Wiring, fittings and a reset button in an oven's electrical bay are reached through an opening in the left wall, 326.4 mm wide and 370.4 high, and this removable cover closes it flush with the wall's 1 mm sheet. From the opening's centre, two M4 nuts lie 147 mm to each side and 169 mm up, in a ledge directly behind the sheet that reaches down to 160 mm above centre; at the foot, two hooks, made separately and welded to the cover's back, catch behind a flange of the base that ends 176 mm below centre. The cover must also let in air for a heat sink that sheds about 7 W and stands behind the opening's middle, up to 108 mm above centre. Spills and wiping with alcohol must not send liquid inside, and only screw heads may stick out. The shop has no press for deep drawing; it builds 1,200 ovens a year.

Cover and air inlet are one sheet of 1 mm DC01, as thick as the wall, so it lies flush on the ledge. A single press stroke forms the louvres in the cut blank. The louvres are only 6 mm deep, so they need a punch and die but no deep drawing.

There are ten, each 92 x 16 mm, in two columns. They are pressed inward and open at their upper edge, so a drop that runs over the slit lands on the slope and runs out again. Each leaves about 4 cm². Carrying off 7 W with air 10 K warmer takes 0.6 L/s, which passes 40 cm² at only 0.15 m/s.

The face is 324 x 368 mm, for a gap of 1.2 mm. The screw holes are 5.5 mm for M4, because the nuts sit in a welded ledge and may be slightly off.

With a ledge only at the top, nothing would lie behind the 1.2 mm gap along each upright edge, and alcohol wiped across it could run into the bay. The ledge's designer is therefore asked to carry it on down behind both upright edges of the opening, from 154 to 176 mm to each side of the centre, and to join it to the top of the base's flange with an unbroken weld on the inside. Its sides lap the cover by 8 mm, as that flange does, so liquid that enters the gap runs down them and out at the foot. They leave 308 mm of the opening's width to reach through. Flanges on the cover's upright edges would strike them, so the cover has none; once the ledge has its sides, the cover's edges rest on steel all round. Until then the cover does not keep liquid out at its sides, so it must not be made before the ledge is changed.

CAD program (CadQuery, mm):

```python
"""Hatch, without its hooks. The origin is the opening's centre on the wall's outer face, with y up and z outward.
HATCH_Y, HATCH_Z and LOUVRE_Z are places in the oven: y from its front, z from the bench."""

import math
import cadquery as cq

SHELL_T = 1
COVER_SCREW_IN = 15
COVER_HOLE = 5.5  # wide for M4, as the nuts sit in a welded ledge
HATCH_Y, HATCH_Z, HATCH_W, HATCH_H = 290, 232, 324, 368
LOUVRE_L, LOUVRE_W, LOUVRE_H, LOUVRE_ROOT = 92, 16, 6, 2
LOUVRE_Z, LOUVRE_ROWS, LOUVRE_PITCH, LOUVRE_COLUMNS = 312, 5, 26, 140


def pair(middle, pitch):
    return middle - pitch / 2, middle + pitch / 2


HATCH_LOW, HATCH_TOP = pair(HATCH_Z, HATCH_H)
HATCH_SCREWS = [(y, HATCH_TOP - COVER_SCREW_IN) for y in pair(HATCH_Y, HATCH_W - 2 * COVER_SCREW_IN)]
LOUVRES = [(x, LOUVRE_Z - HATCH_Z + LOUVRE_W / 2 + (k - (LOUVRE_ROWS - 1) / 2) * LOUVRE_PITCH) for x in pair(0, LOUVRE_COLUMNS) for k in range(LOUVRE_ROWS)]  # the middles of their cuts


def louvre_form(depth):
    """All that lies over one face of a louvre, so deep in the sheet. It is lanced along y = 0 and pressed inward as a round scoop with round ends."""
    root, straight = LOUVRE_ROOT - depth, LOUVRE_L / 2 - LOUVRE_W
    slope = 2 * math.atan(LOUVRE_H / LOUVRE_W)

    def blend(angle):
        return -LOUVRE_W + root * math.sin(angle), -LOUVRE_ROOT + root * math.cos(angle)

    return (
        cq.Workplane("YZ", origin=(straight, 0, 0))
        .moveTo(-LOUVRE_W, -depth)
        .threePointArc(blend(slope / 2), blend(slope))
        .tangentArcPoint((0, -LOUVRE_H - depth), relative=False)
        .lineTo(0, -depth)
        .close()
        .extrude(-straight)
        .faces(">X")
        .wires()
        .toPending()
        .revolve(90, (0, 0), (0, 1))
        .mirror("YZ", union=True)
    )


hatch = (
    cq.Workplane("XY")
    .rect(HATCH_W, HATCH_H)
    .extrude(-SHELL_T)  # flat to its edges, which rest on the ledge and on the base's flange
    .pushPoints([(y - HATCH_Y, z - HATCH_Z) for y, z in HATCH_SCREWS])
    .hole(COVER_HOLE)
)
back, face = louvre_form(SHELL_T), louvre_form(0)
for x, y in LOUVRES:
    hatch = hatch.union(back.translate((x, y, 0))).cut(face.translate((x, y, 0)))

result = hatch
```
